- Outer shell of a small brushed motor. It joins the two end caps and closes the magnets' field.
- Datum: the front end. The rear cap's rim sits at 51.5.
- Both caps have 31 mm rims, which the tube should match, and spigots 28.34 across and 1.5 long.
- Two magnet arcs, 120 degrees each and 30 long, with a 14 mm outer radius, are glued in from the front. Their rear ends must stop at 42.3. Seen from the rear, one is centred 45 degrees anticlockwise from the leads, the other opposite it.
- Two leads leave sideways at 47.2, through a rubber grommet with a 4.5 mm neck. The leads are already soldered when the tube is slid on from the front.
- Tie screws pull the caps together.
- Indoors, visible. 60,000 a year.

The shell has to be magnetic, round and true at both ends. I cut it from drawn mild steel tube, 31 across, and bore it from each end. The magnets' radius sets the bore at 28, which leaves a 1.5 wall for the field.

Boring from both ends lets me leave a ring of the original 27 bore standing, 0.8 wide, at 42.3. Both magnets stop against it, so their position along the tube needs no jig while the glue sets.

Each end has a register, 28.4 across and 2 deep, for the caps' spigots. That is 0.06 of play, and half a millimetre spare in depth, so the rims seat first.

The leads can't be threaded through a hole once they are soldered. So the opening is a notch, 4.5 wide, rounded at 47.2 and open to the rear end; the tube slides over the grommet's neck. Four shallow marks are milled outside, 18 degrees to either side of each magnet's middle, so the magnets' angle can be read from outside. Black paint protects the outside only. The bore, the registers and the end faces are masked: a coat of 0.03 in a register would use up the spigot's 0.06 of play.

The model, in build123d:

```python
"""Motor tube."""

from math import cos, radians, sin
from build123d import *

LEAD_IN = 0.3
MOTOR_D = 31
MOTOR_L = 60
FRONT_CAP_L = 6
REAR_CAP_L = 2.5
DIMPLE_W, DIMPLE_H, DIMPLE_R, DIMPLE_DEEP, DIMPLE_Z, DIMPLE_SPREAD = 4, 1.4, 0.5, 0.5, 49, 36
LEAD_ANGLE = 90
LEAD_Z = 53.2
LEAD_NOTCH_W = 4.5
TUBE_WALL = 1.5
REGISTER_D = 28.4
REGISTER_L = 2
STOP_BORE, STOP_L = 27, 0.8
MAGNET_ANGLE = -45
ON_FLOOR = (Align.CENTER, Align.CENTER, Align.MIN)


def polar(radius, angle):
    return radius * cos(radians(angle)), radius * sin(radians(angle))


TUBE_L, TUBE_BORE = MOTOR_L - FRONT_CAP_L - REAR_CAP_L, MOTOR_D - 2 * TUBE_WALL
TUBE_END, STOP_Z = MOTOR_L - REAR_CAP_L, DIMPLE_Z - DIMPLE_H / 2
DIMPLES = [MAGNET_ANGLE + turn + side * DIMPLE_SPREAD / 2 for turn in (0, 180) for side in (-1, 1)]


def turned(outline):
    """A solid of revolution about Z from (radius, z) corners."""
    with BuildPart() as solid:
        with BuildSketch(Plane.XZ):
            with BuildLine():
                Polyline(*outline, close=True)
            make_face()
        revolve(axis=Axis.Z)
    return solid.part


def ring(outside, bore, length, edge=0):
    """A plain ring standing on z = 0, its edges broken by edge."""
    with BuildPart() as solid:
        with BuildSketch():
            Circle(outside / 2)
            Circle(bore / 2, mode=Mode.SUBTRACT)
        extrude(amount=length)
        if edge:
            chamfer(solid.edges().filter_by(GeomType.CIRCLE), edge)
    return solid.part


def facing_up(spots, z):
    return [Location((*spot, z)) for spot in spots]


def facing_down(spots, z):
    return [Location((*spot, z), (180, 0, 0)) for spot in spots]


def on_tube(angle, z):
    """A place on the motor's outside, with Z pointing outward."""
    return Plane((*polar(MOTOR_D / 2, angle), z), x_dir=(*polar(1, angle + 90), 0), z_dir=(*polar(1, angle), 0)).location


with BuildPart() as tube:
    Cylinder(MOTOR_D / 2, TUBE_L, align=ON_FLOOR)
    Hole(TUBE_BORE / 2)
    register = turned([(0, 0), (REGISTER_D / 2 + LEAD_IN, 0), (REGISTER_D / 2, -LEAD_IN), (REGISTER_D / 2, -REGISTER_L), (0, -REGISTER_L)])
    with Locations(*facing_up([(0, 0)], TUBE_L), *facing_down([(0, 0)], 0)):
        add(register, mode=Mode.SUBTRACT)
    with BuildSketch(Plane(on_tube(LEAD_ANGLE, LEAD_Z - FRONT_CAP_L))):  # the leads' notch, open to the rear end
        SlotArc(Edge.make_line((0, 0), (0, TUBE_END - LEAD_Z)), LEAD_NOTCH_W)
    extrude(amount=-2 * TUBE_WALL, mode=Mode.SUBTRACT)
    with Locations((0, 0, STOP_Z - FRONT_CAP_L)):
        add(ring(TUBE_BORE, STOP_BORE, STOP_L))
    for angle in DIMPLES:
        with BuildSketch(Plane(on_tube(angle, DIMPLE_Z - FRONT_CAP_L))):
            RectangleRounded(DIMPLE_W, DIMPLE_H, DIMPLE_R)
        extrude(amount=-DIMPLE_DEEP, mode=Mode.SUBTRACT)

result = tube.part
```
